A pair of large angular contact bearings in a robot joint must be preloaded by 22 to 30 kN, and this piece sets that preload. It lies between the back of an inner ring, which has a 150 mm bore and reaches out to 166 mm, and a clamping lip 160 mm across, round a 150.02 mm seat. The gap measures about 0.9 mm and differs from unit to unit; the piece has to be 0.08 to 0.10 mm thicker than the gap found, and must bear a further 10.8 kN of thrust. One goes into each of 3,000 units a year.

The thickness does the work here, and it is known only once the stack has been measured. A plain flat ring is the easiest thing to grind to a chosen size on both faces.

It is 160 mm outside, flush with the lip, and 150.4 mm inside, which slips over the seat with 0.38 mm to spare. Preload and thrust press it at 41 kN / 2,340 mm² = 17.5 MPa, and nothing slides on it, so C45 steel is left unhardened. Nominal thickness is 1 mm.

At 3,000 a year, laser cutting from sheet avoids a press tool for a 160 mm ring. The cut edges only have to clear, so they need no further machining.

The model, in build123d:

```python
"""Preload spacer."""

from build123d import *

LIP_D = 160  # the clamping lip's diameter; the ring is flush with it
SHIM_T, SHIM_BORE = 1, 150.4  # ground to grade, 0.08 to 0.10 over the measured gap, for 22 to 30 kN of preload on the main bearings
outer = LIP_D
bore = SHIM_BORE
thickness = SHIM_T

with BuildPart() as ring:
    with BuildSketch():
        Circle(outer / 2)
        Circle(bore / 2, mode=Mode.SUBTRACT)
    extrude(amount=thickness)

result = ring.part
```
